A gauge's coin cell sits in a round well in its plastic face, and this part closes it. Depths are from the face.

- The bore is 24.2 mm, with a 24.8 mm mouth, down to a shelf 2.1 mm deep. Seal it to IP54 with a 22 x 1.2 mm O-ring.
- Below the shelf are two opposite ledges, radii 11.3 to 12.1 mm, undersides 3.0 mm deep, each 26 degrees long. The ways in lie 32 degrees round from them.
- A bump beside each ledge, 4.3 to 5.2 mm deep, reaches in to radius 11.65 mm and must keep the cover shut.
- The cell, 20 mm across, has its top 1.9 mm deep and is pushed up with about 3 N. Hold it there.
- A window leaves 26.6 mm across for anything on the face.
- It opens with a coin, which can apply 1 N m.
- 10,000 a year.

Moulded in ABS, the cover can carry its own springs. A 22.4 mm skirt leaves 0.9 mm in the bore for the 1.2 mm O-ring, about 25% squeeze. The skirt's end has a 20 degree lead-in, 0.2 mm a side, because the ring has to stretch over it.

Two legs, 1 mm thick and 26 degrees wide, carry lugs 23.9 mm across. Each lug springs in 0.3 mm to pass its bump. At 1 N m each lug takes about 45 N. Acting 1.95 mm below the root, that bends the leg to about 22 MPa. The root corners see more in spite of their 0.8 mm fillets, and are the weak spot.

The rim is 25 mm across and 1.5 mm thick. The coin slot is 1.4 mm deep, so only 0.1 mm would remain under it. A rib 4.8 mm wide backs it and reaches down 1.9 mm to hold the cell.

CAD program (CadQuery, mm):

```python
"""Cell cover. The underside of the rim lies on z = 0."""

from math import cos, radians, sin, tan
import cadquery as cq

FACE = 8.3
PLAY = 0.2
COVER_D = 25
COVER_BEVEL = 1
COIN_L = 17.3
COIN_W = 2.8
COVER_T, COIN_D, SHOULDER = 1.5, 1.4, 0.5
CELL_D = 20
CELL_H = 3.2
CELL_Z = 3.2
RING_BORE = 24.2
LEAD_ANGLE = 20
SKIRT_LEAD_IN, SKIRT_ROUND, ROOT_W = 0.2, 0.3, 7
SHELF_Z = 6.2
CELL_BORE = 20.4
SKIRT_D = 22.4
LUG_D = 23.9
LUG_Z = 3.3
LUG_T = 1.9
LUG_ARC = 26
LEG_ROOT = 0.8
DETENT = 0.3
COVER_RIB_ANGLE = 22


def sectors(d0, d1, start, arc, z, height):
    """Two opposite pieces of a ring, extruded from z."""
    plane = cq.Workplane("XY", origin=(0, 0, z))
    corners = [(d1 * cos(radians(b)), d1 * sin(radians(b))) for b in (start, start + arc)]
    wedge = plane.polyline([(0, 0), *corners]).close().extrude(height)
    piece = plane.circle(d1 / 2).circle(d0 / 2).extrude(height).intersect(wedge)
    return piece.union(piece.rotate((0, 0, 0), (0, 0, 1), 180))


coin_r = (COIN_L**2 / 4 + COIN_D**2) / (2 * COIN_D)
seat, end, lead = SKIRT_D / 2, SHELF_Z - FACE, SKIRT_LEAD_IN / tan(radians(LEAD_ANGLE))

cover = cq.Workplane("XY").circle(COVER_D / 2).extrude(COVER_T).faces(">Z").edges().chamfer(COVER_BEVEL)

# shoulder and skirt for the O-ring
cover = (
    cover.union(cq.Workplane("XY").circle(RING_BORE / 2 - PLAY / 2).extrude(-SHOULDER))
    .union(cq.Workplane("XY").circle(SKIRT_D / 2).extrude(-(FACE - LUG_Z - LUG_T)))
    .cut(cq.Workplane("XY").circle(CELL_BORE / 2).extrude(-FACE))
)

# two springy legs carry the bayonet lugs
around_legs = (
    cq.Workplane("XY", origin=(0, 0, end))
    .circle(COVER_D / 2)
    .extrude(-FACE)
    .cut(sectors(CELL_D, 2 * COVER_D, -LUG_ARC / 2, LUG_ARC, end - FACE, FACE))
)
cover = (
    cover.cut(around_legs)
    .edges()
    .filter(lambda e: e.geomType() == "LINE" and abs(e.Center().z - end) < 0.1)
    .fillet(LEG_ROOT)
)

# a rounded lead-in stretches the O-ring on to the skirt; the legs' roots stay whole
lead_profile = (
    cq.Sketch()
    .polygon([
        (CELL_BORE / 2, end),
        (seat - SKIRT_LEAD_IN, end),
        (seat, end + lead),
        (seat, -SHOULDER),
        (COVER_D / 2, -FACE),
        (CELL_BORE / 2, end),
    ])
    .vertices(cq.selectors.BoxSelector((CELL_BORE / 2 + 0.1, end - 0.1, -1), (seat + 0.1, end + lead + 0.1, 1)))
    .fillet(SKIRT_ROUND)
    .reset()
)
lead_in = (
    cq.Workplane("XZ")
    .placeSketch(lead_profile)
    .revolve(360, (0, 0, 0), (0, 1, 0))
    .cut(cq.Workplane("XY").rect(COVER_D, ROOT_W).extrude(-FACE))
)
cover = cover.cut(lead_in)

cover = cover.union(sectors(CELL_BORE + 2 * DETENT, LUG_D, -LUG_ARC / 2, LUG_ARC, LUG_Z - FACE, LUG_T))

# rib behind the slot, which holds the cell down
rib_h = FACE - CELL_Z - CELL_H
rib_top = (CELL_D - 1) / 2
rib_bottom = rib_top - rib_h / tan(radians(COVER_RIB_ANGLE))
rib = (
    cq.Workplane("XZ")
    .polyline([(-rib_top, 0), (-rib_bottom, -rib_h), (rib_bottom, -rib_h), (rib_top, 0)])
    .close()
    .extrude(COIN_W / 2 + 1, both=True)
)
coin = cq.Workplane("XZ").center(0, COVER_T - COIN_D + coin_r).circle(coin_r).extrude(COIN_W / 2, both=True)

result = cover.union(rib).cut(coin)
```
